A toy drone's camera pod turns between two side plates, and this left one also carries the tilt drive; 200,000 a year. Positions are (back, up) from the tilt axis, "out" is from the mid-plane, all in mm: a 3.05 axle at (0, 0); an idler gear, bore 3.1, length 1.3, at (10.1, −2.7), starting 10.85 out and pushed sideways with 3.2 N; a 6 × 21 gear motor with a 2 shaft at (18.4, −4.9), its front 9.7 out; and a 3.1 socket with a screw hole in the right plate, whose inner face is 9.7 beyond the mid-plane, at (21, 1.5). The pod's side is 9.4 out, with a half collar round the axle, 6.5 across, that reaches 9.6 and runs against this plate, the deck below is at −9.5 with a key 1.2 wide and 1.1 high 4 back and a screw boss 25.4 back and 12.3 out, and the nose cover leaves 10 ahead and above, with a rounded brow.

All the gear centres belong in one piece, so that no joint between parts can spoil the meshes. Moulded ABS holds these bores and takes the glue that fixes the motor.

The plate is 1 mm thick, with its upper front corner rounded by 8.5 mm under the brow. A sleeve 6 mm long holds the motor. The idler's pin is 3 mm thick, with a 1.1 mm pilot hole for a retaining screw, and ends so that the gear floats by 0.15 mm. The push of 3.2 N, 0.7 mm from the plate, bends it with less than 1 MPa. The axle's bore is 3.15 mm.

A post tapers from 3.4 to 3.0 mm as it crosses to the right plate, where a screw ties the two together. A notch drops over the deck's key, and a slotted foot takes the screw into the boss.

CAD program (FreeCAD, mm):

```python
"""Gear plate. The left plate, with the motor's sleeve, the idler's pin and the post that the right plate is screwed to.

x points out from the mid-plane, y back and z up; the tilt axis lies at y = -44, z = 32.8.
"""

import math
import FreeCAD as App
import Part
from FreeCAD import Vector

COVER = 1.1  # width of plate left round the post
RIB_DRAFT = 0.55
COWL_Z = 23.3
NOSE_KNEE_Z = 28.0
SLOT_Y = -35.8
PILOT_D = 1.1
CLEAR_D = 1.6
SCREW_L = 5
TIP_ROOM = 0.5
TILT_Y = -44.0
TILT_Z = 32.8
TRUNNION_D = 3.0
PIVOT_PLAY = 0.1
PLATE_X, PLATE_T, PLATE_FRONT_Y, PLATE_TOP = 9.7, 1.0, -53.3, 42.7
TIE_AT = (-23.0, 34.3)
TIE_D = 3.4
KEY_Y, KEY_W, KEY_H = -40.0, 1.2, 1.2  # keys on the deck that place the plates; KEY_H is 0.1 more than their height
MODULE = 0.5
WHEEL_TEETH = 20
IDLER_TEETH = 22
PINION_TEETH = 12
GEAR_X = 10.85
TRAIN_ANGLE = -15
IDLER_L = 1.3
GEAR_FLOAT = 0.15
IDLER_SEAT_X = GEAR_X - 0.05 + IDLER_L + GEAR_FLOAT
GEARMOTOR_D = 6.0
GEARMOTOR_SHAFT = 2.0
PLATE_SCREW = (12.3, -18.6)


def tan(degrees):
    return math.tan(math.radians(degrees))


def polar(r, degrees, centre=(0, 0)):
    return centre[0] + r * math.cos(math.radians(degrees)), centre[1] + r * math.sin(math.radians(degrees))


IDLER_AT = polar(MODULE * (WHEEL_TEETH + IDLER_TEETH) / 2, TRAIN_ANGLE, (TILT_Y, TILT_Z))
PINION_AT = polar(MODULE * (IDLER_TEETH + PINION_TEETH) / 2, TRAIN_ANGLE, IDLER_AT)


def across(points, x0, x1):
    """A side profile of (y, z) points, drawn out from x0 to x1."""
    corners = [Vector(x0, y, z) for y, z in points]
    return Part.Face(Part.makePolygon(corners + corners[:1])).extrude(Vector(x1 - x0, 0, 0))


def rod(y, z, x0, x1, d, draft=0.0):
    """A round pin across the aircraft, d thick at x0, that narrows toward x1 by the draft."""
    h, start, direction = abs(x1 - x0), Vector(x0, y, z), Vector(1 if x1 > x0 else -1, 0, 0)
    if draft:
        return Part.makeCone(d / 2, d / 2 - h * tan(draft), h, start, direction)
    return Part.makeCylinder(d / 2, h, start, direction)


out = PLATE_X + PLATE_T


def tilt_plate():
    """A side plate that lines the nose cover, stands on the deck over a key and has a slotted foot outboard."""
    (screw_x, y), w = PLATE_SCREW, KEY_W / 2 + 0.05
    plate = across([(PLATE_FRONT_Y, NOSE_KNEE_Z), (TILT_Y - 1, COWL_Z), (y + 2.4, COWL_Z), (y + 2.4, COWL_Z + 3), (SLOT_Y + 1, PLATE_TOP), (PLATE_FRONT_Y, PLATE_TOP)], PLATE_X, out)
    corner = Vector(PLATE_X + PLATE_T / 2, PLATE_FRONT_Y, PLATE_TOP)
    plate = plate.makeFillet(8.5, [e for e in plate.Edges if e.CenterOfMass.distanceToPoint(corner) < 0.001])
    plate = plate.fuse(rod(*TIE_AT, out, PLATE_X, TIE_D + 2 * COVER)).removeSplitter()
    notch = [(w + 0.4, COWL_Z), (w, COWL_Z + 0.4), (w, COWL_Z + KEY_H + 0.1)]
    plate = plate.cut(across([(KEY_Y + s * v, z) for s in (1, -1) for v, z in notch[::s]], -15, 15))
    foot = Part.makeBox(screw_x + 1.3 - PLATE_X, 4.8, PLATE_T, Vector(PLATE_X, y - 2.4, COWL_Z))
    plate = plate.fuse(foot).removeSplitter()
    plate = plate.cut(Part.makeCylinder(CLEAR_D / 2, 10, Vector(screw_x, y, 20)))
    return plate.cut(Part.makeBox(20 - screw_x, CLEAR_D, 10, Vector(screw_x, y - CLEAR_D / 2, 20)))


plate = tilt_plate()
plate = plate.cut(rod(TILT_Y, TILT_Z, 0, 15, TRUNNION_D + 0.05 + PIVOT_PLAY))

tie = rod(*TIE_AT, PLATE_X, -PLATE_X, TIE_D, RIB_DRAFT)
tie = tie.makeChamfer(0.3, [e for e in tie.Edges if e.BoundBox.XMax < -PLATE_X + 0.01])
plate = plate.fuse(tie).removeSplitter()
plate = plate.cut(rod(*TIE_AT, -PLATE_X, SCREW_L + TIP_ROOM - out, PILOT_D + 0.04, RIB_DRAFT))

plate = plate.fuse(rod(*PINION_AT, PLATE_X, PLATE_X - 6, GEARMOTOR_D + 2.2, RIB_DRAFT)).removeSplitter()
plate = plate.cut(rod(*PINION_AT, PLATE_X, PLATE_X - 3.1, GEARMOTOR_D + 0.1))
plate = plate.cut(rod(*PINION_AT, PLATE_X - 6.1, PLATE_X - 3, GEARMOTOR_D + 0.3, 1.5))
plate = plate.cut(rod(*PINION_AT, 0, 15, GEARMOTOR_SHAFT + 0.3))

plate = plate.fuse(rod(*IDLER_AT, out, GEAR_X - 0.05, TRUNNION_D + 1.6))
plate = plate.fuse(rod(*IDLER_AT, out, IDLER_SEAT_X, TRUNNION_D)).removeSplitter()
plate = plate.cut(rod(*IDLER_AT, 0, 15, PILOT_D))

result = plate.removeSplitter()
Part.show(result)
```
